Two of these, under one part number, face each other on a pin and shear copper wire up to 1 mm thick. The pivot is the datum, with the wire in front.

- Pin: Ø3.98. The pair shares a slot 6.06 mm high and is pressed together by springs.
- Drive: a hardened cone of 8° half angle comes forward between the tails. At rest it is 1.5 mm in radius at 24 mm behind the pivot; it then moves 11 mm. Without any friction it would press each tail sideways with 670 N.
- The cone's shoulder comes to within 26.5 mm behind the pivot. A coil spring of 15 mm inner diameter surrounds the tails.
- An opening spring, Ø4 and 14 mm long when fitted, lies across the pair 8.2 mm in front of the pivot.
- The open mouth must be at least 2.8 mm wide at the tips, which may reach 40 mm forward.
- Edges must never meet head-on.
- 720 a year, at 100 cuts a minute.

The edge has to stay keen and the tail has to resist rubbing, so the blade is O1 tool steel: milled soft, hardened, then ground, with the bevel last.

Tail and jaw are 6 mm thick. Hub and leaf are milled to 3 mm, so two equal blades lie flat on each other. The tail's R20 crown slides on the cone, which turns the blade 3.8°. At 29 mm the tip moves 1.9 mm, enough to close its half of a 3.2 mm mouth. The edges already cross at the heel when open, so they cannot butt.

The spring sits in a Ø4.3 pocket, 4.5 mm into the jaw. This is the weakest section. A wire jammed at the tip bears 670 × 24 / 29 = 554 N, and at the pocket 554 × 20.8 / 13.4 gives 860 MPa. Hardened O1 carries that.

CAD program (build123d, mm):

```python
"""Blade."""

from math import cos, radians, sin, sqrt, tan
from typing import NamedTuple
from build123d import *

PX = (1, 0, 0)
PZ = (0, 0, 1)
NZ = (0, 0, -1)
ON_BASE = (Align.CENTER, Align.CENTER, Align.MIN)
PITCH = {2: 0.4, 3: 0.5, 4: 0.7, 5: 0.8, 6: 1}  # ISO coarse threads


class Holes(NamedTuple):
    """A set of equal holes."""
    into: tuple  # the way in
    at: list  # their mouths
    d: float  # diameter; of a thread, the major one
    depth: float
    thread: float = 0  # tapped length
    steps: tuple = ()  # (diameter, depth) of wider steps, widest first
    through: bool = False
    fit: bool = False  # reamed or bored to H7
    flat: bool = False  # flat bottom
    lead: float = 0  # chamfer or countersink at the mouth
    fine: float = 0  # pitch of a fine thread

    @property
    def pitch(self):
        return self.fine or PITCH[self.d]

    @property
    def core(self):
        return round(self.d - self.pitch, 2) if self.thread else self.d


def polar(r, angle):
    return r * cos(radians(angle)), r * sin(radians(angle))


BODY = 24
PIVOT_D = 4
BLADE_T = 3
TAIL_L, TAIL_X, TAIL_R = 24, 1.5, 20  # where an open blade's tail lies on the piston's cone, and its crown
CONE_ANGLE = 8
BLADE_L, BLADE_BACK, HUB_R, LAP_R = 29, 8.5, 5, 5.6
JAW_X, JAW_END = 2.5, 11.5  # the jaws' faces, which hold the opening spring
EDGE = [(-0.5, JAW_END), (1.6, BLADE_L)]  # the open edges stay crossed at the heel, so that each rides on the other's face
EDGE_ANGLE, TIP_LAND, BLADE_BACK_R, BLADE_FILLET, LAP_FILLET = 60, 1, 32, 1.6, 0.5
TAIL_END, TAIL_END_R = -25.6, 1
TAIL_BACK = [(4.5, TAIL_END), (5.5, -12), (BLADE_BACK, -5)]
CROWN_X, CROWN_Y = TAIL_X + polar(TAIL_R, CONE_ANGLE)[0], polar(TAIL_R, CONE_ANGLE)[1] - TAIL_L  # the crown's centre
TAIL_INSIDE = CROWN_X - TAIL_R
BLADE_SPRING_Y, BLADE_SPRING_SEAT, EYE_LEAD = 8.2, 7, 0.4
BLADE_HOLES = {
    "eye": Holes(NZ, [(0, 0, BLADE_T)], PIVOT_D, BLADE_T, through=True, fit=True, lead=EYE_LEAD),
    "eye from the shearing face": Holes(PZ, [(0, 0, 0)], PIVOT_D, BLADE_T, through=True, fit=True, lead=EYE_LEAD),
    "spring": Holes(PX, [(0, BLADE_SPRING_Y, 0)], 4.3, BLADE_SPRING_SEAT, flat=True),
}


def drill(*sets):
    for holes in sets:
        with Locations(*[Plane(at, z_dir=holes.into) for at in holes.at]):
            for d, depth in (*holes.steps, (holes.d, holes.thread), (holes.core, holes.depth)):
                if depth:
                    Cylinder(d / 2, depth, align=ON_BASE, mode=Mode.SUBTRACT)
            if holes.lead:
                Cone(holes.d / 2 + holes.lead, holes.d / 2, holes.lead, align=ON_BASE, mode=Mode.SUBTRACT)


def blade_outline():
    tail_end = (CROWN_X - sqrt(TAIL_R**2 - (CROWN_Y - TAIL_END)**2), TAIL_END)
    heel, tip = (TAIL_INSIDE, -sqrt(HUB_R**2 - TAIL_INSIDE**2)), (EDGE[1][0] + TIP_LAND, BLADE_L)
    throat = (JAW_X, sqrt(HUB_R**2 - JAW_X**2))
    with BuildSketch() as outline:
        with BuildLine():
            ThreePointArc((TAIL_INSIDE, CROWN_Y), (TAIL_X, -TAIL_L), tail_end)
            Polyline(tail_end, *TAIL_BACK, (BLADE_BACK, JAW_END))
            RadiusArc((BLADE_BACK, JAW_END), tip, -BLADE_BACK_R)
            Polyline(tip, EDGE[1], EDGE[0], (JAW_X, JAW_END), throat)
            ThreePointArc(throat, (-HUB_R, 0), heel)
            Line(heel, (TAIL_INSIDE, CROWN_Y))
        make_face()
        for corner in (heel, throat, (JAW_X, JAW_END)):
            fillet(outline.vertices().sort_by_distance((*corner, 0))[0], BLADE_FILLET)
        fillet(outline.vertices().group_by(Axis.Y)[0], TAIL_END_R)
    return outline.sketch


def blade_lap():
    """What is milled to half thickness, so that the other blade's hub and leaf lie beside this one's."""
    with BuildSketch() as lap:
        Circle(LAP_R)
        Polygon((-BODY, -TAIL_L), (TAIL_INSIDE, -TAIL_L), (TAIL_INSIDE, 0), (JAW_X, 0), (JAW_X, JAW_END),
                (BODY, JAW_END), (BODY, 2 * BLADE_L), (-BODY, 2 * BLADE_L), align=None)
    return lap.sketch


along = (Vector(*EDGE[1]) - Vector(*EDGE[0])).normalized()
with BuildPart() as part:
    extrude(blade_outline(), BLADE_T, both=True)
    with BuildPart(mode=Mode.SUBTRACT) as lap:
        extrude(blade_lap(), BLADE_T, dir=NZ)
        fillet(lap.edges().group_by(Axis.Z)[-1], LAP_FILLET)
    with BuildSketch(Plane(Vector(*EDGE[0]) - along, x_dir=along.cross(Vector(PZ)), z_dir=-along)):  # the edge's bevel
        Polygon((0, 0), (BLADE_T / tan(radians(EDGE_ANGLE)), BLADE_T), (-1, BLADE_T), (-1, 0), align=None)
    extrude(amount=BLADE_L, dir=along, mode=Mode.SUBTRACT)
    drill(*BLADE_HOLES.values())

result = part.part
```
